Inside a drone's lift motor, two 6001 ball bearings sit in an aluminium housing with 20 mm between them. This part keeps their inner rings apart while the 12.01 mm shaft is pressed through both, so that the force does not pass through the balls. The inner rings are 17.1 mm outside, and the housing's bore between the bearings is 24 mm. It turns with the shaft at up to 3,300 rpm and runs warm. The yearly need is 800.

Only the length matters closely: 20 mm between square faces, equal to the distance between the housing's bearing shoulders. I drill and part the sleeve from 6061 bar, then face it to length.

The 15.875 mm outside diameter stays within the inner rings' 17.1 mm, so the sleeve cannot touch the seals or the outer rings. The 12.2 mm bore slides over the shaft with 0.19 mm to spare and adds nothing to the press force. That leaves 81 mm² of section, so each kilonewton from the press means 12 MPa. Being of aluminium like the housing, the sleeve grows with it as the motor warms.

The model, in FreeCAD:

```python
"""Bearing spacer."""

import FreeCAD as App
import Part
from FreeCAD import Vector

BEARING_W = 8
TOWER_TOP = 66
LOWER_BEARING = 30
SPACER_D, SPACER_BORE, SPACER_LONG = 15.875, 12.2, TOWER_TOP - LOWER_BEARING - 2 * BEARING_W  # between the inner rings: the shaft is pressed in against it, not through the balls

outside = Part.makeCylinder(SPACER_D / 2, SPACER_LONG)
bore = Part.makeCylinder(SPACER_BORE / 2, SPACER_LONG + 2, Vector(0, 0, -1))

result = outside.cut(bore)
Part.show(result)
```
